- Front shell of a robot's raised tail unit. Datum: foot of its front face; x up the face, y across, z rearward.
- Side plates: inner faces y ±26; M3 screws x −7, z 9 and 35.
- Back cover: meets at z 54; M3 screws x 41, y ±49.
- Inside, centres (x, y): battery 44 × 36 × 64 mm (70, −34.3); stick computer 37 × 103 × 12 mm (118.5, 0); its bus adapter 24 × 16 × 8 mm (88, 38); controller (66.5, 3.5); image computer 65 × 30 mm (40.5, 36); hub board 36 × 57 mm (26, 5), z 44.
- Front: camera 19 mm (21, −22); 30 mm fan (38, 12), 7 m³/h free.
- Top: two aerial caps, 22 × 11 mm spigots, y ±29.5; stop button, M12, at x 200.
- Also an M12 switch and M8 charging socket, reachable from above.
- Cables: the robot's trunk, two of 5 mm side by side, through the side wall at y +55, x 25, z 49.3; servo and controller leads through the foot.
- 9 W of heat, rooms to 35 °C.
- Room: 120 mm wide.
- 2 a year.

The boards and the battery go in from behind, so the housing is an open tray: ABS, printed on its front face, 146 mm tall, 110 mm wide and 54 mm deep, with 2.4 mm walls and a 6 mm foot. Posts and feet grow from that face to each board's height, and two rails from the foot wall carry the hub board.

Heat decides the order inside. Air enters by the fan near the foot, passes the battery in its own bay, then the stick computer at the top, and leaves through slots in the roof. At half the fan's free flow, 3.5 m³/h, 9 W warms it by about 8 K. The cable port in the foot, 24 × 24 mm, is as large as the nine slots together, about 560 mm², and its leads fill little of it: left open, it would let about half the air miss the stick computer. A plug of closed-cell foam, 26 mm square and 10 mm thick, slit from its rear edge for the leads, therefore fills it. It is glued to the port's sill, flush with the foot's upper face, as the hub board begins 2 mm above that. Only the gap round the trunk, about 60 mm², still lets air out early, about a tenth of it.

The roof slopes at 45° to the front face, which gives the switch and the charging socket a place within reach. The stop button stands on a channel-shaped post 54 mm high. The channel is 14.4 mm wide inside and keeps the button's nut from turning.

Two lugs, each 7 mm thick, fit between the side plates and take brass inserts for their screws. The cable ports are notches that the back cover closes, so wired boards go in whole.

The model, in build123d:

```python
"""Tail housing."""

import math
from types import SimpleNamespace
from build123d import *

PLAY = 0.3  # round a bought part in a printed pocket
SLIP = 0.15  # on each side of a printed spigot
LEAD = 0.5  # lead-in chamfer
PILOT = {2.2: 1.8, 2.9: 2.4}  # for thread-forming screws
INSERT_D = 4
INSERT_HOLE = 5.7
LONG_INSERT_HOLE = 7
TIE_SLOT = (3.2, 1.4)
BOARD_T = 1.6
JOINT = SimpleNamespace(width=40.2, nose=14, tail=51.1, half=23, flange=20, cover=27, corner=6, heel=2, disc=28, face=26,
                        circle=22, screw=2.5, pitch=0.45, pilot=10, shaft=12, hole_x=(-25, -47), hole_y=17.3, plug=(-43, -29))
CHEEK_T = 3
CHEEK_IN = JOINT.face
CHEEK_OUT = CHEEK_IN + CHEEK_T
RAIL_IN = 22
HUB_SCREWS = [(-11.5, -25.3), (-11.5, 25.3)]
HUB_SOCKETS = {"battery": (-11, -1.6), "ahead": (-1, -27), "behind": (-1, 27), "left pitch": (-1, -6.8), "right pitch": (-1, 6.8),
               "left yaw": (14.8, -20), "right yaw": (14.8, 20), "wheel": (9.2, 20), "controller": (9.2, -21.5), "spare": (9.2, -9.8)}
TRUNK_PLUG = (12.6, 18, 7.4)
TRUNK_PEG = (3, 4.6)
TRUNK = 5
TRUNK_Z = BOARD_T + TRUNK_PLUG[2] / 2
SADDLE_Y = (42, 47)
SADDLE_Z = (-4, TRUNK_Z - TRUNK / 2)
CONTROLLER_HOLE = 14
RIB_T = 2
SWITCH_D = 12
NUT_FLATS = 14
COMPUTER_HOLE = (11.5, 29)
CAMERA_BODY = (19, 26)
LIGHT_EAR = 2.8
LIGHT_SCREW = 12
HOUSING_L, HOUSING_HALF, HOUSING_DEPTH, HOUSING_TOP, HOUSING_WALL = 146, 55, 54, 18, 2.4
HOUSING_OPEN = HOUSING_L - (HOUSING_DEPTH - HOUSING_TOP)
LUG_L, LUG_T, LUG_DEPTH, LUG_SCREWS, HOUSING_FOOT = 14, 7, 39, (9, 35), 6
BACK_SCREW = (41, 49)
TAIL_CAMERA_AT = (21, -22)
INLET_AT = (38, 12)
INLET_D = 27.6
FAN = (30, 30, 10)
FAN_HOLES = (24, 3.2)
TAIL_HUB_AT, TAIL_RAIL = (26, 5, 44), (31, 10, 4)  # the rails' end, and their depth at root and tip
TAIL_MASTER_AT, TAIL_COMPUTER_AT, BOSS_H = (66.5, 3.5), (40.5, 36, 21.6), 5
STICK, STICK_AT, STICK_TIES = (37, 103, 12), (118.5, 0, 5.4), (-20, 20)
ADAPTER = (24, 16, 8)
ADAPTER_Y = 38
TAIL_PACK, TAIL_PACK_AT, PACK_BAY_H = (44, 36, 64), (70, -34.3), (44, 12)
PANEL_Z = 44
MAIN_SWITCH_Y = 8
CHARGE_Y = -18
JACK_D = 8
VENT, VENT_Z, VENT_YS = (26, 2.4), 32, (-47, -42, -37, -32, 27, 32, 37, 42, 47)
TRUNK_PORT, FOOT_PORT = 14, (24, 30)  # notches that the back closes: width; width and sill
POST_L = 54
POST_HALF = 10
RADOME_Y = 29.5
RADOME_SPIGOT = (22, 11, 5)
UP, DOWN = (Align.CENTER, Align.CENTER, Align.MIN), (Align.CENTER, Align.CENTER, Align.MAX)
CUT = Mode.SUBTRACT
X, Y, Z = Vector(1, 0, 0), Vector(0, 1, 0), Vector(0, 0, 1)
SIDES = (-1, 1)


def block(xs, ys, zs, mode=Mode.ADD):
    """A box between two values of each coordinate."""
    with Locations((sum(xs) / 2, sum(ys) / 2, sum(zs) / 2)):
        Box(abs(xs[1] - xs[0]), abs(ys[1] - ys[0]), abs(zs[1] - zs[0]), mode=mode)


def about(half, centre=0):
    return centre - half, centre + half


def holes(points, out, d, depth, lead=0):
    """Holes that enter a face which looks along out, with a lead-in."""
    with Locations(*[Plane(p, z_dir=out) for p in points]):
        Cylinder(d / 2, depth, align=DOWN, mode=CUT)
        if lead:
            Cone(d / 2, d / 2 + lead, lead, align=DOWN, mode=CUT)


def posts(points, way, d, height):
    with Locations(*[Plane(p, z_dir=way) for p in points]):
        Cylinder(d / 2, height, align=UP)


def mouth(centre, out, lengthwise, length, width):
    """The lead-in of a rectangular pocket."""
    face = Plane(centre, x_dir=lengthwise, z_dir=out)
    rims = [face.offset(-LEAD) * Wire.make_rect(length, width), face * Wire.make_rect(length + 2 * LEAD, width + 2 * LEAD)]
    add(Solid.make_loft(rims, ruled=True), mode=CUT)


def outline(points, plane=Plane.XY):
    return plane * Face(Wire.make_polygon(points))


def across(points, ys, mode=Mode.ADD):
    """An outline in x and z, extruded between two values of y."""
    extrude(outline(points, Plane.XZ.offset(-ys[0])), amount=ys[1] - ys[0], dir=Y, mode=mode)


def along(points, xs, mode=Mode.ADD):
    """An outline in y and z, extruded between two values of x."""
    extrude(outline(points, Plane.YZ.offset(min(xs))), amount=abs(xs[1] - xs[0]), dir=X, mode=mode)


def at_z(points, z):
    return [(x, y, z) for x, y in points]


LIGHT_SCREWS = [(a * LIGHT_SCREW, b * LIGHT_SCREW) for a in SIDES for b in SIDES]
CONTROLLER_SCREWS = [(0, s * CONTROLLER_HOLE) for s in SIDES]
COMPUTER_SCREWS = [(s * COMPUTER_HOLE[0], s * COMPUTER_HOLE[1]) for s in SIDES]
FAN_SCREWS = [(s * FAN_HOLES[0] / 2, -s * FAN_HOLES[0] / 2) for s in SIDES]
ROOF = Plane((HOUSING_L + HOUSING_TOP - PANEL_Z, 0, PANEL_Z), x_dir=X - Z, z_dir=X + Z)


def shifted(points, by, turn=False):
    """Hole patterns about a centre; turn: a quarter turn."""
    return [(by[0] - y, by[1] + x) if turn else (by[0] + x, by[1] + y) for x, y in points]


def tail_seats():
    """The pack stands in a bay of its own beside the air inlet; the stick computer lies on four feet at the top, under the vents."""
    wall, inner = HOUSING_WALL, HOUSING_HALF - HOUSING_WALL
    for screws, top, size in ((shifted(CONTROLLER_SCREWS, TAIL_MASTER_AT), wall + BOSS_H, 2.2), (shifted(FAN_SCREWS, INLET_AT), wall + BOSS_H, 2.9),
                              (shifted([(-x, -y) for x, y in COMPUTER_SCREWS], TAIL_COMPUTER_AT, True), TAIL_COMPUTER_AT[2], 2.2)):
        posts(at_z(screws, wall), Z, 6.4, top - wall)
        holes(at_z(screws, top), Z, PILOT[size], BOSS_H + 1.4, PLAY)
    posts(at_z(shifted(LIGHT_SCREWS, TAIL_CAMERA_AT), wall), Z, 2 * LIGHT_EAR, BOSS_H)
    holes(at_z(shifted(LIGHT_SCREWS, TAIL_CAMERA_AT), 0), -Z, PILOT[2.2], wall + BOSS_H)
    # the hub's rails, and the trunk's saddle under its port
    (x, y, z), (end, root, tip) = TAIL_HUB_AT, TAIL_RAIL
    for s in SIDES:
        across([(HOUSING_FOOT, z), (end, z), (end, z - tip), (HOUSING_FOOT, z - root)], sorted((y + s * RAIL_IN, y + s * CHEEK_OUT)))
    holes(at_z(shifted(HUB_SCREWS, (x, y)), z), Z, PILOT[2.2], 6, PLAY)
    port, (low, sill) = x + HUB_SOCKETS["behind"][0], (z + v for v in SADDLE_Z)
    block(about(TRUNK_PEG[0], port), about(HUB_SOCKETS["behind"][1] - TRUNK_PEG[1] + TRUNK_PEG[0], y), (z - TRUNK_PEG[0], z), CUT)
    block(about(TRUNK, port), (y + SADDLE_Y[0], inner), (low, sill))
    block(about(TRUNK_PORT / 2, port), (inner, HOUSING_HALF), (sill, HOUSING_DEPTH), CUT)
    # the pack's bay
    (x, y), (high, low) = TAIL_PACK_AT, PACK_BAY_H
    start, end = about(TAIL_PACK[0] / 2 + PLAY + RIB_T, x)
    across([(start, wall), (start, high), (end - high + low, high), (end, low), (end, wall)], (-inner, y + TAIL_PACK[1] / 2 + PLAY + RIB_T))
    block(about(TAIL_PACK[0] / 2 + PLAY, x), (-inner, y + TAIL_PACK[1] / 2 + PLAY), (wall, high), CUT)
    mouth((x, y + LEAD / 2, high), Z, X, TAIL_PACK[0] + 2 * PLAY, TAIL_PACK[1] + 2 * PLAY - LEAD)
    # the stick computer's feet and the pad under its bus adapter, with tunnels for their ties
    x, _, z = STICK_AT
    for y in STICK_TIES:
        for s in SIDES:
            xs = (x + s * STICK[0] / 2, x + s * (STICK[0] / 2 - BOSS_H))
            block(xs, about(BOSS_H, y), (wall, z))
            block(xs, about(TIE_SLOT[0] / 2, y), (wall, wall + TIE_SLOT[1]), CUT)
    pad, ys = x - STICK[0] / 2 - ADAPTER[0] / 2, about(ADAPTER[1] / 2, ADAPTER_Y)
    block(about(BOSS_H, pad), ys, (wall, z + (STICK[2] - ADAPTER[2]) / 2))
    block(about(TIE_SLOT[0] / 2, pad), ys, (wall, wall + TIE_SLOT[1]), CUT)


wall, inner = HOUSING_WALL, HOUSING_HALF - HOUSING_WALL
slant = wall * math.sqrt(2)
with BuildPart() as housing:
    across([(0, 0), (HOUSING_L, 0), (HOUSING_L, HOUSING_TOP), (HOUSING_OPEN, HOUSING_DEPTH), (0, HOUSING_DEPTH)], about(HOUSING_HALF))
    chamfer(housing.edges().group_by(Axis.Z)[0].filter_by(Axis.X), 1.5)
    across([(HOUSING_FOOT, wall), (HOUSING_L - wall, wall), (HOUSING_L - wall, HOUSING_TOP + wall - slant), (HOUSING_OPEN - slant, HOUSING_DEPTH),
            (HOUSING_FOOT, HOUSING_DEPTH)], about(inner), CUT)
    # the stop button's post is a channel that keeps its nut from turning
    block((HOUSING_L, HOUSING_L + POST_L), about(POST_HALF), (0, HOUSING_TOP + 1))
    block((HOUSING_L, HOUSING_L + POST_L - wall), about(NUT_FLATS / 2 + 0.2), (1.2, HOUSING_TOP + 1), CUT)
    holes([(HOUSING_L + POST_L, 0, HOUSING_TOP / 2 + LEAD)], X, SWITCH_D + PLAY, wall)
    holes([(HOUSING_L, 0, HOUSING_TOP / 2 + LEAD)], X, 6, wall)
    for s in SIDES:
        block((HOUSING_L - wall, HOUSING_L), about(RADOME_SPIGOT[0] / 2 + SLIP, s * RADOME_Y), about(RADOME_SPIGOT[1] / 2 + SLIP, HOUSING_TOP / 2), CUT)
        across([(-LUG_L, 0), (0, 0), (0, HOUSING_DEPTH), (-LUG_L, LUG_DEPTH)], sorted((s * (CHEEK_IN - LUG_T), s * CHEEK_IN)))
        holes([(-LUG_L / 2, s * CHEEK_IN, z) for z in LUG_SCREWS], s * Y, INSERT_D, INSERT_HOLE)
        x, y = BACK_SCREW
        boss = [(y - 4.5, HOUSING_DEPTH), (y - 4.5, HOUSING_DEPTH - 9), (inner, HOUSING_DEPTH - 18), (inner, HOUSING_DEPTH)]
        along([(s * u, z) for u, z in boss], about(5, x))
        holes([(x, s * y, HOUSING_DEPTH)], Z, INSERT_D, LONG_INSERT_HOLE)
    posts([(*INLET_AT, wall)], Z, FAN[0] + 1, BOSS_H)  # the fan's duct
    tail_seats()
    holes([(*TAIL_CAMERA_AT, 0)], -Z, CAMERA_BODY[0] + 2 * PLAY, wall, LEAD)
    holes([(*INLET_AT, 0)], -Z, INLET_D, wall + BOSS_H, LEAD)
    # port for the tail's servo and controller leads, closed round them by a slit foam plug; main switch, charging socket and vents in the roof
    block((0, HOUSING_FOOT), about(FOOT_PORT[0] / 2), (FOOT_PORT[1], HOUSING_DEPTH), CUT)
    for y, d in ((MAIN_SWITCH_Y, SWITCH_D), (CHARGE_Y, JACK_D)):
        holes([ROOF.from_local_coords((0, y, LEAD))], ROOF.z_dir, d + PLAY, wall + 2 * LEAD)
    with Locations(ROOF), Locations(*[((PANEL_Z - VENT_Z) * math.sqrt(2), y) for y in VENT_YS]):
        Box(*VENT, 3 * wall, mode=CUT)

result = housing.part
```
